The lift actuator of a patient trainer stands on the frame's cross tube, and this part holds its lower eye. The tube's top face is 40 mm wide with a 2.5 mm wall, in mild steel; the eye's pin axis lies 26 mm above it, square to the tube's length. The eye is 28 mm wide and 28 thick, takes a 10 mm pin in a 10.2 mm hole, and has a 6.2 mm slot running along the tube, with the slot's roof 12 mm above the pin axis. The actuator only pushes, with up to 6,000 N, and must not flop over while its upper end is still free. The frame is powder-coated after welding. Indoors, 80 a year.

The slot asks for a flat tab, so I laser-cut one from 6 mm S235, which welds straight to the tube and leaves 0.2 mm in the slot. That room is easily lost: hot-rolled sheet may be 0.25 mm over its size, and a powder coat adds some 0.08 mm a side. So the tab must be cut from sheet that measures at most 6.1 mm, and masked from 10 mm above the tube upward, hole included, before coating. It stands along the tube, 44 mm wide at the foot and tapering to 34 at the top.

The hole is 10.2 mm for the 10 mm pin. At 6,000 N the pin presses on 10 × 6 mm with 100 MPa. Beside the hole 27 × 6 mm of plate remain, at 37 MPa. The weakest place is the tube's wall under the tab: it yields at about 235 × 2.5² × (2 × 44/40 + 4 × √(1 − 6/40)) = 8,650 N, 1.4 times the push, and somewhat sooner as the tube itself bends.

The top is flat and ends 11.5 mm above the pin axis, 0.5 below the slot's roof. If the actuator starts to tip, the roof meets this flat and keeps it upright during assembly. A gap of 0.05 mm would hold it straighter, but is too close: with 0.2 mm of play in each hole the eye sinks 0.2 mm under load, so its roof would land on the flat before the pin carried anything, and the eye couldn't align itself on the pin. Of the 0.5 mm, 0.3 stay free under load. The actuator can lean about 3° before the flat stops it. The top corners are rounded 3 mm, which still leaves more than the eye's 28 mm of flat.

The part in FreeCAD (millimetres):

```python
"""Foot lug. The origin lies on the pin axis, 26 above the tube; X runs along the tube, Y points up."""

import FreeCAD as App
import Part
from FreeCAD import Vector

PLATE_T = 6
ACTUATOR_PIN = 10.2  # pin holes
ACTUATOR_LUG = 28  # rear eye's width and thickness
FOOT_EYE = 26

top = ACTUATOR_LUG / 2 - 2.5  # the flat top keeps the actuator upright, and clears the slot's roof when the eye sinks 0.2 on its pin
outline = Part.makePolygon([
    Vector(-22, -FOOT_EYE, 0),
    Vector(22, -FOOT_EYE, 0),
    Vector(17, top, 0),
    Vector(-17, top, 0),
    Vector(-22, -FOOT_EYE, 0),
])
lug = Part.Face(outline).extrude(Vector(0, 0, PLATE_T))
top_corners = [
    e for e in lug.Edges
    if abs(e.CenterOfMass.y - top) < 1e-4 and abs(e.CenterOfMass.z - PLATE_T / 2) < 1e-4
]
lug = lug.makeFillet(3, top_corners)
lug = lug.cut(Part.makeCylinder(ACTUATOR_PIN / 2, PLATE_T))

result = lug
Part.show(result)
```
